A robot's connector box hangs on the rear of its base. This part closes the box from below and carries two things inside it. Measure from the middle of the outer wall's inside face: depth towards the robot, and width to either side.

- The walls are a U of 2 mm steel sheet, 292 mm wide inside, with 2 mm inside bend radii. The frame that meets the base starts at 88 mm depth.
- A 45 g battery is held by a strap with two 4.5 mm holes, at 35 and 81 mm depth and 112 mm to one side. Fitters change the battery from inside the box only.
- The box's earth lead ends in an M5 ring, at 65 mm depth and 100 mm to the other side. It needs a permanent stud.
- Coolant splashes the outside.
- 1,500 a year.

The floor has to join a welded sheet box and also hold threads that are worked from one side only. I make it a flat plate of S235, laser cut, which welds readily to the walls and the frame.

It is 5 mm thick. An M4 thread then has 5 / 0.7 = 7 turns, where 2 mm sheet would give fewer than three. So the two strap holes are tapped straight into the plate, and no nut has to be held underneath. They go right through, so the strap's screws are set in thread locker, fresh at each battery change, to keep the coolant out.

The outline is 88 × 292 mm and fills the space between the walls. Its two outer corners have a 3 mm radius, so they clear the 2 mm bends and the edges lie against the sheet for welding.

A plain 5 mm hole takes a pressed-in M5 earth stud. The plate is painted after welding, as paint would spoil the welds. The stud is pressed in before the paint, so that it grips bare steel. Its thread, a 12 mm circle round it inside the box and both M4 threads are masked, as paint would insulate the earth lead and clog the strap's holes.

The part in CadQuery (millimetres):

```python
"""Box floor. x points towards the robot, y across the box and z up.

The middle of the outer wall's inside face is at x = -370, y = 0; the plate's underside is at z = 21.
"""

import cadquery as cq

FOAM_FITTED = 2

BASE_REAR = -277
SHEET_T = 2
PANEL_X = -372
PANEL_HALF = 148
BOX_FLANGE_T = 3
BOX_BACK = BASE_REAR - FOAM_FITTED - BOX_FLANGE_T
BOX_FLOOR_Z, BOX_FLOOR_T = 21, 5
BOX_FLOOR_CORNER = 3
EARTH_STUD_AT, EARTH_STUD_HOLE_D = (-305, -100), 5
BATTERY_AT = (-312, 112)
STRAP_HOLES_X = 23
STRAP_TAP_D = 4

floor_x = PANEL_X + SHEET_T

floor = (
    cq.Workplane("XY", origin=(floor_x, 0, BOX_FLOOR_Z))
    .box(BOX_BACK - floor_x, 2 * (PANEL_HALF - SHEET_T), BOX_FLOOR_T, centered=(False, True, False))
    .edges("|Z and <X")
    .fillet(BOX_FLOOR_CORNER)
)

# battery strap
floor = (
    floor.faces(">Z")
    .workplane(origin=(0, 0, 0))
    .pushPoints([(BATTERY_AT[0] + side * STRAP_HOLES_X, BATTERY_AT[1]) for side in (-1, 1)])
    .hole(STRAP_TAP_D)
)

# earth stud
floor = (
    floor.faces(">Z")
    .workplane(origin=(0, 0, 0))
    .pushPoints([EARTH_STUD_AT])
    .hole(EARTH_STUD_HOLE_D)
)

result = floor
```
